Input shaft of a joint drive, four in each machine, 120 a year. Distances run along the axis from the reducer's mounting face, outward.

- Wave generator: hub from -8.5 to 8, bore 14 H7, 5 mm parallel key 12 long, centred at 0; held by an M4 end screw and an 18 mm washer.
- Grease seal 15 x 26 x 7, from 10 to 17.
- Ball bearings 6002 (15 x 32 x 9) from 20 to 29 and from 72 to 81. The front one goes on from the reducer's end.
- Magnet ring, bore 25, from 38 to 62, bonded on from the other end.
- Brake disc from 89 to 98: bore 12 with a flat 5 from the axis; 2 N m.
- An encoder magnet of 6 x 2.5 is glued to the outer end; the sensor's board starts at 126.

Peak motor torque is 3 N m, top speed 4,200 rpm.

Torque hardly matters here: 3 N m on the key is about 430 N, and 430 / (7 x 2) makes 31 MPa on its straight flank. What counts is that seats, seal and magnet run true, so it is one C45 shaft, turned and then ground on the bearing and seal seats.

The bearing seats are 15.01 mm, a light press fit. The seal's track is 14.95 mm, so the front bearing slides over it freely and presses on only at its seat. The track is hardened, since the lip would wear a groove in soft steel.

A 30 mm collar from 34 to 38 sets the magnet ring's place; its seat is 24.96 mm, which leaves a film for the glue. The shaft ends at -8, half a millimetre inside the wave generator's hub, so the washer clamps the hub.

The keyway and the brake's flat are milled. The outer end, at 121, leaves 2.5 mm between magnet and board.

The part in OpenSCAD (millimetres):

```openscad
/* Rotor shaft. */

$fn = 96;

PITCH = 0.7;  // M4
TAP_DRILL = 3.3;
GEAR_IN_D = 14;
ROTOR_BORE = 25;
ROTOR_Z = [38, 62];
BEARING = [15, 32, 9];  // 6002
BEARING_Z = [20, 72];
SEAL = [15, 26, 7];
JOURNAL_D = BEARING[0] + 0.01;
SEAL_TRACK_D = SEAL[0] - 0.05;  // h11: the front bearing passes over it freely
SEAL_TRACK_Z = [8, 19];
HOUSING_TOP = 86;
BRAKE_SHAFT_D = 12;
BRAKE_FLAT = 5;
SHAFT_Z = [-8, 121];
KEY = [5, 12];
KEYWAY_W = KEY[0] - 0.03;  // P9
eps = 0.01;

// Threads from mouth up to end, drilled two pitches deeper.
module blind_tap(size, mouth, end) {
    translate([0, 0, mouth - eps]) {
        cylinder(d = size, h = end - mouth + eps);
        cylinder(d = TAP_DRILL, h = end - mouth + 2 * PITCH + eps);
    }
}

// A block with round upright corners, centred in x and y.
module slab(width, length, z0, z1, r) {
    translate([0, 0, z0])
        linear_extrude(z1 - z0)
            offset(r = r)
                square([width - 2 * r, length - 2 * r], center = true);
}

// Revolves corners [diameter, z] about z.
module turned(profile) {
    rotate_extrude()
        polygon([for (p = profile) [p[0] / 2, p[1]]]);
}

module shaft_body() {
    low = SHAFT_Z[0];
    high = SHAFT_Z[1];
    seat = JOURNAL_D;
    front = BEARING_Z[0] + BEARING[2];
    rear = BEARING_Z[1];
    gear = GEAR_IN_D - 0.02;
    rotor = ROTOR_BORE - 0.04;
    brake = BRAKE_SHAFT_D - 0.03;
    track = SEAL_TRACK_D;
    start = SEAL_TRACK_Z[0];
    end = SEAL_TRACK_Z[1];

    turned([
        [0, low], [gear - 1, low], [gear, low + 0.5], [gear, start],
        [track - 0.4, start], [track, start + 0.5], [track, end],
        [seat, end], [seat, front],
        [19, front], [19, ROTOR_Z[0] - 4],
        [30, ROTOR_Z[0] - 4], [30, ROTOR_Z[0]],
        [rotor, ROTOR_Z[0]], [rotor, ROTOR_Z[1] + 0.5], [rotor - 1, ROTOR_Z[1] + 1],
        [19, ROTOR_Z[1] + 1], [19, rear],
        [seat, rear], [seat, HOUSING_TOP + 1.5], [seat - 1, HOUSING_TOP + 2],
        [brake, HOUSING_TOP + 2], [brake, high - 0.5], [brake - 1, high], [0, high]
    ]);
}

difference() {
    shaft_body();
    blind_tap(4, SHAFT_Z[0], SHAFT_Z[0] + 10);
    // DIN 6885 A, 5 x 5
    rotate([90, 0, 90])
        slab(KEYWAY_W, KEY[1], 4, GEAR_IN_D, KEYWAY_W / 2 - 0.01);
    // brake flat
    translate([BRAKE_FLAT, -8, HOUSING_TOP + 3])
        cube([BRAKE_SHAFT_D - BRAKE_FLAT, 16, SHAFT_Z[1] - HOUSING_TOP - 3 + eps]);
}
```
